- What it does: passes a finger's press to a small switch under the top of a floor-cleaning robot. Two identical ones sit side by side, 22 mm apart.
- Heights are measured down from the cover plate's top face. The plate is 2 mm thick and has an 18 mm hole for each button.
- Under the plate both buttons share a well 21 mm wide, open to a circuit board at 10 mm.
- The switch plunger, 3.5 mm across, is on the hole's axis with its tip at 5 mm. It moves 0.3 mm at 1.6 N.
- Tolerances in the plate must never hold the switch down.
- The button can't fall out when the robot is turned over, and a finger should find it without looking.
- It is fitted from above, before the plate.
- Yearly need: 100,000.

Loads are tiny, so this is a thin ABS moulding whose shape is all about fit. The cap is 17.6 mm across, 0.2 mm clear of its hole all round, and domed 1 mm above the plate for the finger to find.

A flange of 20.2 mm keeps it under the plate. It fits the 21 mm well and clears its twin at 22 mm pitch. Its upper face lies 0.3 mm below the plate, so the button floats on the plunger and the plate can't press the switch.

The cap is hollow, with a skin of about 1.6 mm, so that the visible dome doesn't sink as a solid one would. A central post, 3.2 mm at its tip, ends exactly at the plunger, 5 mm down. A solid post, even one only 2.8 mm thick at its root, would leave a sink mark in the middle of the dome, as about 60% of the skin, 1 mm, is the most there. So the post is a tube, 3.4 mm across at its root with a 1.6 mm bore up to the skin, which leaves a 0.9 mm wall there. The bore widens to 1.7 mm at the tip, to leave its core pin, and the tip's rim lands on the 3.5 mm plunger. The mould parts and is gated at the flange, out of sight.

The part in CadQuery (millimetres):

```python
"""Button. z points up along its axis, and the plate's top face is at z = 78."""

import cadquery as cq

THIN = 2.0
HEIGHT = 78
DECK_Z = 73
SKIN_Z = HEIGHT - THIN
BUTTON_D = 17.6
BUTTON_DOME = 1
BUTTON_FLANGE = (SKIN_Z - 1.5, SKIN_Z - 0.3)  # it floats under the plate, so that no tolerance presses the switch

r, (z0, z1) = BUTTON_D / 2, BUTTON_FLANGE
button = (
    cq.Workplane("XZ")
    .moveTo(0, HEIGHT + BUTTON_DOME)
    .radiusArc((r - 0.05, HEIGHT), (r * r + BUTTON_DOME**2) / (2 * BUTTON_DOME))
    .lineTo(r, z1)
    .lineTo(r + 1.3, z1)
    .lineTo(r + 1.3, z0)
    .lineTo(r - 1.2, z0)
    .lineTo(r - 1.4, HEIGHT - 1.3)
    .lineTo(1.7, HEIGHT - 0.7)
    .lineTo(1.6, DECK_Z)
    .lineTo(0.85, DECK_Z)
    .lineTo(0.8, HEIGHT - 0.6)  # the post is a tube, so that the dome doesn't sink
    .lineTo(0, HEIGHT - 0.6)
    .close()
    .revolve(360, (0, 0, 0), (0, 1, 0))
)

result = button
```
